On a pipe trimmer used outdoors, an enclosed motor starter is screwed to a flat metal plate. Water must not get in between them. Positions are from the middle of the starter's floor, in mm.

- Floor: 192 x 96, corners of radius 8.
- Eight M5 screws pass through, at (±28, ±28) and (±86, ±38). Round each sits a steel washer, 10 across and 1 thick, that sets the distance between floor and plate.
- The motor's wires pass through a round opening of 30 in the middle.
- An earth stud with its cable lug stands in a round-ended opening, 41 x 18, from x = −81 to −40 and y = −34 to −16.
- Rain, vibration and a warm motor.
- 150 needed a year.

Water could enter at the outer edge, at the screws or through the openings. One sheet under the whole floor closes round all of them, which a strip along the edge wouldn't do.

It is closed-cell EPDM foam, which doesn't soak up water and stands weather. The washers keep the faces 1 mm apart, so I cut it from 1.5 mm sheet: it is squeezed by a third, whatever the torque on the screws.

The screw holes are 10.2 mm, so that the washers lie inside them and bear on the metal plate and the starter's plastic floor, not on foam. At the corners 4.9 mm of foam remain between hole and edge, and about 5 mm between the earth stud's opening and the nearest hole.

Laser cutting needs no die, which suits 150 a year.

The model, in FreeCAD:

```python
"""Starter gasket. Lies under the starter's whole floor, and so closes round each opening and screw."""

import FreeCAD as App
import Part
from FreeCAD import Vector

GASKET_T = 1
FOAM_FREE = 1.5  # foam gaskets are cut so many times as thick as their gap, which shims round the screws keep
STARTER_L = 192
STARTER_W = 96
STARTER_SCREWS = [(x, y) for x in (-28, 28) for y in (-28, 28)]
STARTER_CORNERS = [(x, y) for x in (-86, 86) for y in (-38, 38)]  # screws from below draw the starter's rim onto its gasket
STARTER_STUD = (-72, -25)


def oblong(x0, x1, y0, y1):
    """A face with round ends, along x."""
    r = (y1 - y0) / 2
    y = (y0 + y1) / 2
    edges = [
        Part.LineSegment(Vector(x0 + r, y0, 0), Vector(x1 - r, y0, 0)).toShape(),
        Part.Arc(Vector(x1 - r, y0, 0), Vector(x1, y, 0), Vector(x1 - r, y1, 0)).toShape(),
        Part.LineSegment(Vector(x1 - r, y1, 0), Vector(x0 + r, y1, 0)).toShape(),
        Part.Arc(Vector(x0 + r, y1, 0), Vector(x0, y, 0), Vector(x0 + r, y0, 0)).toShape(),
    ]
    return Part.Face(Part.Wire(edges))


def drill(d, depth, points=((0, 0),)):
    """Holes from points."""
    return [Part.makeCylinder(d / 2, depth, Vector(x, y, 0)) for x, y in points]


def starter_openings(thickness):
    """For the motor's wires, and for the earth stud with its ring terminal."""
    stud = oblong(-9, 32, -9, 9).extrude(Vector(0, 0, thickness))
    return drill(30, thickness) + [stud.translated(Vector(*STARTER_STUD, 0))]


thickness = FOAM_FREE * GASKET_T
part = Part.makeBox(STARTER_L, STARTER_W, thickness, Vector(-STARTER_L / 2, -STARTER_W / 2, 0))
part = part.makeFillet(8, [e for e in part.Edges if abs(e.Length - thickness) < 1e-6])
part = part.cut(starter_openings(thickness) + drill(10.2, thickness, STARTER_SCREWS + STARTER_CORNERS))

result = part
Part.show(result)
```
